- Steadies a rover's mast against rocking fore and aft; one on each side, two a year.
- Datum: the corner where the upright's front face meets the deck rail's top, mm.
- The upright is 930 high. The deck rail runs 190 forward, and the deck ends at 210.
- Both are slotted profile for M5 nuts. Their outer sides are flush, with slot centrelines 10 behind the upright's front face and 10 below the rail's top.
- Flat joining plates, 3 thick, may be laid on the outer sides.
- Load: about 350 N along the part, push or pull, when a wheel hits a post.
- A camera looks forward between the two sides.
- Weather: dust and showers.

The deck leaves 210 mm in front of the upright, so the brace has to be steep. At 20° from vertical, a length of 530 mm covers 181 mm forward and reaches the upright about 500 mm up.

I use 20 × 20 mm slotted profile, flush with its neighbours' outer sides. Flat plates then bridge each joint, with M5 nuts in the slots of both parts, and the brace needs no holes at all. It also stays in the plane of the mast's side, out of the camera's view.

The ends are sawn square. They stop 1 to 2 mm short of rail and upright, and the plates carry the load, so no mitre has to fit. With about 7,000 mm⁴ the profile buckles above 10 kN, against 350 N.

The part in FreeCAD (millimetres):

```python
"""Front brace, drawn about its own middle with its length along z, not from the brief's datum; on the rover it leans back 20 degrees."""

import FreeCAD as App
import Part
from FreeCAD import Vector

CELL = 20
PROFILE_R = 1.5
CORE_D = 4.2
SLOT_W, SLOT_LIP, SLOT_ROOM, SLOT_DEPTH, SLOT_FLOOR = 6, 1.6, 11.8, 6, 5.8
FRONT_BRACE_L = 530


def profile(length):
    """Slotted profile, one cell, centred on the origin with its length along z."""
    bottom = -length / 2
    body = Part.makeBox(CELL, CELL, length, Vector(-CELL / 2, -CELL / 2, bottom))
    corners = [e for e in body.Edges if abs(e.CenterOfMass.z) < 0.01]
    body = body.makeFillet(PROFILE_R, corners)

    flank = (SLOT_ROOM - SLOT_FLOOR) / 2
    half = [(SLOT_FLOOR / 2, -SLOT_DEPTH), (SLOT_ROOM / 2, flank - SLOT_DEPTH), (SLOT_ROOM / 2, -SLOT_LIP), (SLOT_W / 2, -SLOT_LIP), (SLOT_W / 2, 0)]
    outline = half + [(-x, y) for x, y in half[::-1]]
    points = [Vector(x, CELL / 2 + y, bottom) for x, y in outline]
    slot = Part.Face(Part.makePolygon(points + points[:1])).extrude(Vector(0, 0, length))
    slots = [slot.rotated(Vector(0, 0, 0), Vector(0, 0, 1), angle) for angle in (0, 90, 180, 270)]

    core = Part.makeCylinder(CORE_D / 2, length, Vector(0, 0, bottom))
    return body.cut(slots + [core])


brace = profile(FRONT_BRACE_L)

result = brace
Part.show(result)
```
